Between the last two joints of a robot arm, a hollow link turns the cable way through 90°. Distances are from the corner where the two axes meet. On the driving axis, a torque sensor's face lies at 45 mm: 76 mm rim, six M3 threads and two 4 mm pins on a 67 mm circle, and a shaft seal 88 mm outside round the gear. On the other axis the link's mouth lies at 116 mm. It houses a drive of 80 mm diameter, seated 21 mm deep, with a 65 mm body behind, twelve M3 screws on 74 mm and a 2 mm O-ring. Two more M3 screws, which hold the drive together, stand 1 mm out of its seat at opposite places on the same circle, and clock it in the link. The sensor's screws are driven along their axis from the corner, which a cover closes on four M3 studs at ±20 by ±39 mm. Peak torque is 70 Nm; both neighbours are 100 mm across, and the one on the driving axis ends 75 mm from the corner. It works amid weld spatter; 40 are made a year.

The link must be hollow, bent and smooth, which a cored casting gives and milling from a block doesn't. At 40 a year a sand pattern in A356 is affordable.

Strength is no issue: a closed ring of 100 mm with a 5 mm wall would see about 2 MPa when 70 Nm bend it, and a slit one 28 MPa when they twist it. The 5 mm wall suits the foundry. Metal stays solid at the two ends, where it forms a 6 mm flange on the sensor and the seat for the drive.

The outer corner is cut off at 45°, so that a straight driver reaches the six output screws. Four bosses grow from the side walls there for the cover's studs.

Both mouths and the cover's seat are machined. A 76.04 mm pilot centres the link on the sensor, and the two pins take the torque: 70 / 0.067 = 1,045 N each. A groove in the 80 mm bore holds the O-ring.

CAD program (CadQuery, mm):

```python
"""Wrist."""

import math
import cadquery as cq

WRIST_OFFSET, FLANGE_REACH = 150, 160
SEAM = 1
LINK_WALL = 5
GROOVE_DEPTH = 1.55
GROOVE_W = 2.5
GROOVE_Z = -5
RING_PROUD, SPLINE_FLANGE, SHIELD_T, HOUSING_FLANGE, SEAL_W, PILOT = 8, 4, 4, 5, 5, 3
TIE_POCKET = 2.5
DOWEL = 4
SLIP = 0.04

# the small joint, which both drives the wrist and is housed in it
R, FILLET, RUN, CUT, LEAN, BOSS = 50, 12, 10, 9, 45, 39
RING, RING_H, SPLINE_H, SENSOR, SENSOR_H = 80, 16, 12, 76, 10
FIX_PCD, OUT_PCD, M, CLEAR, COUNT, OUTPUTS, SCREW = 74, 67, 3, 3.4, 12, 6, 35
SKIRT, FLANGE, WINDOW, BORE = 88, 6, 52, 67
SEAT = RING_PROUD - RING_H - SPLINE_FLANGE - SHIELD_T - HOUSING_FLANGE
FACE = RING_PROUD + SPLINE_H + SENSOR_H

FLANGE_T = 10
FLANGE_RING_T = 4
FLANGE_FACE = FACE + FLANGE_RING_T + FLANGE_T
FORE_OUTLET = 75
INLET = WRIST_OFFSET - FORE_OUTLET - SEAM
OUTLET = FLANGE_REACH - FLANGE_FACE
SEAT_LENGTH, SPOT_DEPTH, BOSS_D, BOSS_DEPTH = 16, 1.5, 9, 17
SEAL_TOP, SEAL_SHOULDER = SEAM + 1 + SEAL_W, 3
REACH = R + FILLET + RUN  # how far the elbow runs along each leg
SIDES = (-1, 1)


def turned(on, *profile):
    """Revolves a profile of (diameter, height) about the plane's normal."""
    half = cq.Plane(origin=on.origin, xDir=on.xDir, normal=on.yDir * -1)
    return cq.Workplane(half).polyline([(d / 2, z) for d, z in profile]).close().revolve(360, (0, 0, 0), (0, 1, 0))


def rounded_corner(a, b, c, radius, share):
    """The point at a share of the way a-b-c, whose right-angled corner is rounded."""
    first, second = (b - a).normalized(), (c - b).normalized()
    straight, arc = (b - a).Length - radius, radius * math.pi / 2
    s = share * (straight + arc + (c - b).Length - radius)
    if s < straight:
        return a + first * s
    turn = min(s - straight, arc) / radius
    return a + first * (straight + radius * math.sin(turn)) + second * (radius * (1 - math.cos(turn)) + max(s - straight - arc, 0))


def oval(outer, inner, half):
    """An elliptic section in three arcs, which keep a loft from twisting in the bend."""
    middle, a, b, step = (outer + inner) * 0.5, (inner - outer) * 0.5, cq.Vector(0, half, 0), math.pi / 9
    arcs = []
    for first in (-3, 3, 9):
        turns = [(first + k) * step + math.pi for k in range(7)]
        points = [middle + a * math.cos(t) + b * math.sin(t) for t in turns]
        ends = [(b * math.cos(t) - a * math.sin(t)) * step for t in turns[::6]]
        arcs.append(cq.Edge.makeSpline(points, tangents=ends, parameters=list(range(7)), scale=False))
    return cq.Wire.assembleEdges(arcs)


def link_body(wall=0, count=16):
    """A link's skin, or the room inside a wall. It runs on past both mouths."""
    r = R - wall
    outer = (cq.Vector(-r, 0, -REACH), cq.Vector(-r, 0, r), cq.Vector(REACH, 0, r), 0.9 * R - wall)
    inner = (cq.Vector(r, 0, -REACH), cq.Vector(r, 0, -r), cq.Vector(REACH, 0, -r), FILLET + wall)
    rows = [(cq.Vector(-r, 0, -d), cq.Vector(r, 0, -d)) for d in (REACH + 20, REACH + 10)]
    rows += [(rounded_corner(*outer, k / count), rounded_corner(*inner, k / count)) for k in range(count + 1)]
    rows += [(cq.Vector(d, 0, r), cq.Vector(d, 0, -r)) for d in range(REACH + 10, REACH + 61, 10)]
    return cq.Solid.makeLoft([oval(p, q, r) for p, q in rows])


def bulkhead(on, height):
    """What stays solid at a mouth; its rim rises to blend into the wall."""
    wall = 2 * (R - LINK_WALL)
    return turned(on, (0, -80), (wall + 16, -80), (wall + 16, height + 4.5), (wall + 2, height + 4.5),
                  (wall - 2.5, height + 1.5), (wall - 8, height), (0, height))


# the frames of the joint that drives the link, and of the joint that it houses
inlet = cq.Plane(origin=(0, 0, -INLET - SEAM), xDir=(1, 0, 0), normal=(0, 0, 1))
outlet = cq.Plane(origin=(OUTLET, 0, 0), xDir=(0, 0, -1), normal=(1, 0, 0))
inward = cq.Plane(origin=(OUTLET, 0, 0), xDir=(0, 0, -1), normal=(-1, 0, 0))

# the slanted seam across the elbow's outer corner
c, s = math.cos(math.radians(LEAN)), math.sin(math.radians(LEAN))
seam = cq.Plane(origin=(-CUT / 2, 0, CUT / 2), xDir=(c, 0, s), normal=(-s, 0, c))
cover_studs = [(u * round(0.4 * R), v * BOSS) for u in SIDES for v in SIDES]
beyond_seam = cq.Workplane(seam).box(4 * R, 3 * R, 2 * R, centered=(True, True, False))

# four bosses that grow out of the side walls
boss_profile = (
    cq.Sketch()
    .push([(u, v + math.copysign(15 - BOSS_D / 2, v)) for u, v in cover_studs])
    .rect(BOSS_D, 30)
    .reset()
    .vertices()
    .fillet(BOSS_D / 2 - 0.5)
)
cover_bosses = cq.Workplane(seam).workplane(offset=-BOSS_DEPTH).placeSketch(boss_profile).extrude(BOSS_DEPTH + 2)

# the hollow of the link, between its output flange and its cartridge seat, with the cover bosses left standing
top = FACE + FLANGE
room = (
    cq.Workplane(obj=link_body(LINK_WALL))
    .cut(bulkhead(inlet, top + SPOT_DEPTH))
    .cut(bulkhead(inward, SEAT_LENGTH - SEAT))
    .cut(cover_bosses)
)

casting = cq.Workplane(obj=link_body().cut(beyond_seam.val()).fix()).cut(room)

# the driven end: mouth, skirt, pilot, window, seat of the screws' heads, screw and dowel holes
pilot, bore = SENSOR + SLIP, SKIRT - SEAL_SHOULDER
spot_d = OUT_PCD + 1.5 * M + 4
skirt = turned(
    inlet,
    (0, SEAM - 5), (SKIRT + 1, SEAM - 5), (SKIRT + 1, SEAM), (SKIRT, SEAM + 0.5), (SKIRT, SEAL_TOP), (bore, SEAL_TOP),
    (bore, FACE - PILOT), (pilot, FACE - PILOT), (pilot, FACE), (WINDOW, FACE),
    (WINDOW, top), (spot_d, top), (spot_d, top + SPOT_DEPTH + 1), (0, top + SPOT_DEPTH + 1),
)
flange_holes = cq.Workplane(inlet).workplane(offset=FACE - 1)
casting = (
    casting
    .cut(cq.Workplane(inlet).workplane(offset=SEAM).circle(R + 15).extrude(-60))
    .cut(skirt)
    .cut(flange_holes.polarArray(OUT_PCD / 2, 180 / OUTPUTS, 360, OUTPUTS).circle(CLEAR / 2).extrude(FLANGE + 2))
    .cut(flange_holes.polarArray(OUT_PCD / 2, 0, 360, 2).circle((DOWEL + SLIP) / 2).extrude(FLANGE + 2))
)

# the end that houses the next joint
mouth = turned(
    outlet,
    (0, 5), (RING + 1 + SLIP, 5), (RING + 1 + SLIP, 0), (RING + SLIP, -0.5), (RING + SLIP, SEAT), (BORE, SEAT),
    (BORE, SEAT - SEAT_LENGTH - 1), (0, SEAT - SEAT_LENGTH - 1),
)
groove_d = RING + 2 * GROOVE_DEPTH
fix_depth = SCREW - (RING_PROUD - SEAT) + 4  # how deep the gear's screws are tapped into the link
seat_holes = cq.Workplane(outlet).workplane(offset=SEAT)
casting = (
    casting
    .cut(cq.Workplane(outlet).circle(R + 15).extrude(60))
    .cut(mouth)
    .cut(cq.Workplane(outlet).workplane(offset=GROOVE_Z).circle(groove_d / 2).extrude(GROOVE_W))
    .cut(seat_holes.polarArray(FIX_PCD / 2, 180 / COUNT, 360, COUNT).circle(M / 2).extrude(-fix_depth))
    .cut(seat_holes.polarArray(FIX_PCD / 2, 0, 360, 2).circle(3.4 / 2).extrude(-TIE_POCKET))
    .cut(cq.Workplane(seam).pushPoints(cover_studs).circle(3 / 2).extrude(-12))
)

result = casting
```
